A 12 V valve coil needs a cover that holds it down and leads its magnetic flux, about 54 µWb as the valve begins to open, from the valve's 11 mm top face round the outside to a steel washer at the bottom. Measured down from that face, which has an M4 thread in its centre, the coil is 26.2 mm across and starts at 1.6 mm, with a rubber ring of 2 mm cord on top for the cover to press on, the washer is 26.4 mm across and lies from 24.5 to 27 mm, and a 19 mm hexagon starts at 27 mm; a lead lug 8 mm wide with a round top sticks out of one side from 5 mm down. A twin valve leans away at 50°, and the plane midway between them is 15.9 mm from the axis at 26.3 mm down. The coil must be replaceable without opening the oil circuit, the air is damp and salty, and 10,000 are needed a year.

The flux needs an unbroken steel path that still lifts off with one screw. A deep-drawn cup of DC01 gives both, because this soft steel draws well and is easily magnetised. Zinc plating protects it from the salt air.

The sheet is 1.2 mm thick. The path is tightest where the flux leaves the valve's top face: π × 11 × 1.2 = 41 mm², so 54 / 41 = 1.3 T, below the level where mild steel saturates.

The can is 29 mm outside and 26.6 mm inside, only 0.1 mm clear of the washer all round. At 27.5 mm high it overlaps the washer by 1.8 mm and stops 0.7 mm above its underside. Two such cans clear each other by 2.6 mm at their rims.

A slot 8.6 mm wide runs up from the rim, so the can slides straight over the lug. The 4.5 mm hole takes the M4 screw. The inside corner radius of 2.4 mm, twice the sheet's thickness, helps the steel to draw without tearing.

The part in OpenSCAD (millimetres):

```openscad
/* Coil can. z = 0 is its outer top, so the valve's top face lies at z = -1.2; the rear, where the lug sticks out, is +y.
   STOP_TOP and LEAD_Z, the heights of that face and of the lug's leads, count from the underside of the valve's hexagon. */

$fn = 96;

M4_CLEAR = 4.5;
STOP_TOP = 31;
CAN_D = 29;
CAN_T = 1.2;
CAN_H = 27.5;
CAN_R = 2.4;
CAN_SLOT_W = 8.6;
LEAD_Z = 22;
eps = 0.01;

// The can's outer form, or with a wall the room inside it, which can reach out below the rim.
module cup(wall, below = 0) {
    r = CAN_D / 2 - wall;
    top = -wall;
    fillet_r = CAN_R + CAN_T - wall;
    rotate_extrude()
        polygon([
            [0, -CAN_H - below],
            [r, -CAN_H - below],
            for (a = [0 : 3.75 : 90])
                [r - fillet_r + fillet_r * cos(a), top - fillet_r + fillet_r * sin(a)],
            [0, top]
        ]);
}

// A round-topped bar from the valve's axis to the rear, which runs down from the leads at z = 0.
module lug(width) {
    translate([0, CAN_D, 0])
        rotate([90, 0, 0])
            linear_extrude(CAN_D)
                hull() {
                    circle(d = width);
                    translate([0, -CAN_H]) circle(d = width);
                }
}

difference() {
    cup(0);
    cup(CAN_T, below = eps);
    translate([0, 0, -CAN_T - eps])
        cylinder(d = M4_CLEAR, h = CAN_T + 2 * eps);
    translate([0, 0, LEAD_Z - STOP_TOP - CAN_T])
        lug(CAN_SLOT_W);
}
```
